Between the motor and the second stage of a toy's gearbox, this gear turns freely on a fixed 2 mm steel pin at about 3,100 rpm, greased once for life. Along the pin, from the middle of the case, its bosses stand at -7.4 and 7.4 mm; an acetal motor pinion of 10 teeth, module 0.5, spans -6.5 to -2.9 at 11.0 mm centres, and the next wheel, acetal with 36 teeth, spans -4.6 to -2.9 at 11.5 mm centres. Both have a pressure angle of 20 degrees; the motor pinion's profile is shifted by +0.3 module, the next wheel's by -0.3. The stage reduces by 3.4 and passes 5 mN m when the drive's clutch slips, and 100,000 gears a year are wanted.

A reduction of 3.4 from 10 teeth asks for a 34-tooth wheel, and the 11.5 mm centres leave 10 teeth for the pinion. Both are moulded as one, so no joint has to carry torque. Nylon is chosen because both mating gears are acetal, and unlike plastics wear less on each other.

The wheel is 1.6 mm wide. The pinion is 2.2 mm, a little more than its mate at both ends, so end play takes little off the contact. At 5 mN m it bears 5 / 2.5 = 2 N.

A hub 14.4 mm long fills the space between the bosses but for 0.4 mm and keeps the gear from tilting on its pin. It is 3.9 mm across, just inside the pinion's 4.0 mm root circle, so the mould pulls off along the axis. The bore is 2.1 mm.

A groove 1.4 mm wide and 0.6 deep crosses each hub end. It holds grease, and the gate's stub sits on its floor, clear of the running face.

The part in FreeCAD (millimetres):

```python
"""First gear."""

import math
import FreeCAD as App
import Part
from FreeCAD import Vector

BORE_LEAN = math.tan(math.radians(0.6))  # draft in wells and seats
SHUT_LEAN = math.tan(math.radians(3.5))  # draft of an opening's edge, beside which the mould's halves shut on each other
PLAY = 0.2  # between mouldings that move
GATE_SINK = 0.6  # a gate's stub lies so far below a face that seats or runs
MODULE, PINION, WHEELS, SHIFT, BACKLASH = 0.5, 10, (34, 36, 40, 48), 0.3, 0.1  # teeth: each pinion, the four wheels
WHEEL_X = ((-6.5, -4.9), (-4.6, -2.9), (-2.1, 0.1), (1.6, 7.2))  # each wheel's faces
PINION_TOOTH, WHEEL_TOOTH, PRESSURE_ANGLE = (0.9, 1.3), (1.1, 1.15), 20  # addendum and dedendum, in modules
GEAR_HUB_D = 3.9
GEAR_HUB_X = 7.2
GEAR_PIN_D = 2
HUB_GROOVE = 1.4  # its width, across the ends of a compound gear's hub


def polar(r, degrees):
    return Vector(r * math.cos(math.radians(degrees)), r * math.sin(math.radians(degrees)), 0)


def pin(d, h0, h1, lean=0.0):
    """A round pin, d across at h0; it narrows upward by lean."""
    base = Vector(0, 0, h0)
    if lean:
        return Part.makeCone(d / 2, d / 2 - lean * (h1 - h0), h1 - h0, base)
    return Part.makeCylinder(d / 2, h1 - h0, base)


def lead_in(d, mouth, size):
    """The chamfer at the mouth of a bore that runs up from there."""
    return Part.makeCone(d / 2 + size + 0.1, d / 2 - 0.1, size + 0.2, Vector(0, 0, mouth - 0.1))


def teeth(count, shift):
    """The face of an involute spur gear."""
    pitch, angle = MODULE * count / 2, math.radians(PRESSURE_ANGLE)
    addendum, dedendum = PINION_TOOTH if count == PINION else WHEEL_TOOTH
    base, tip, root = pitch * math.cos(angle), pitch + MODULE * (addendum + shift), pitch - MODULE * (dedendum - shift)

    def half(r):
        roll = math.acos(min(base / r, 1))
        at_pitch = (math.pi / 2 + 2 * shift * math.tan(angle) - BACKLASH / 2 / MODULE) / count
        return math.degrees(at_pitch + math.tan(angle) - angle - math.tan(roll) + roll)

    # the flanks start at the base circle, and run straight from there to the root
    radii, edges = (base, (base + tip) / 2, tip), []
    for i in range(count):
        at = 360 / count * i
        following = at + 360 / count
        up = [polar(r, at - half(r)) for r in radii]
        down = [polar(r, at + half(r)) for r in radii[::-1]]
        gap = [down[-1], polar(root, at + half(base)), polar(root, following - half(base)),
               polar(base, following - half(base))]
        edges += [Part.Arc(*up).toShape(), Part.makeLine(up[-1], down[0]), Part.Arc(*down).toShape()]
        edges += [Part.makeLine(a, b) for a, b in zip(gap, gap[1:])]
    return Part.Face(Part.Wire(edges))


def raised(face, h0, h1):
    return face.translated(Vector(0, 0, h0)).extrude(Vector(0, 0, h1 - h0))


def groove_outline(h, floor):
    """The groove's outline at height h; it widens upward from its floor."""
    more = SHUT_LEAN * (h - floor)
    u, v = GEAR_HUB_D + more, HUB_GROOVE / 2 + more
    return Part.makePolygon([Vector(-u, -v, h), Vector(u, -v, h), Vector(u, v, h), Vector(-u, v, h), Vector(-u, -v, h)])


k = 0

low, high = WHEEL_X[k]
top, floor = WHEEL_X[k + 1][1] + PLAY, GEAR_HUB_X - GATE_SINK
groove = Part.makeLoft([groove_outline(floor, floor), groove_outline(GEAR_HUB_X + 1, floor)], True, True)

gear = raised(teeth(WHEELS[k], -SHIFT), low, high).multiFuse([
    raised(teeth(PINION, SHIFT), high, top),
    pin(GEAR_HUB_D - 0.14, -GEAR_HUB_X, low, -BORE_LEAN),
    pin(GEAR_HUB_D, top, GEAR_HUB_X, BORE_LEAN),
]).removeSplitter()

bore_d = GEAR_PIN_D + 0.1
for tool in (
    pin(bore_d, -GEAR_HUB_X, 0),
    pin(bore_d, 0, GEAR_HUB_X + 1, -BORE_LEAN),
    lead_in(bore_d, -GEAR_HUB_X, 0.3),
    groove,
    groove.mirror(Vector(0, 0, 0), Vector(0, 0, 1)),
):
    gear = gear.cut(tool)

result = gear.removeSplitter()
Part.show(result)
```
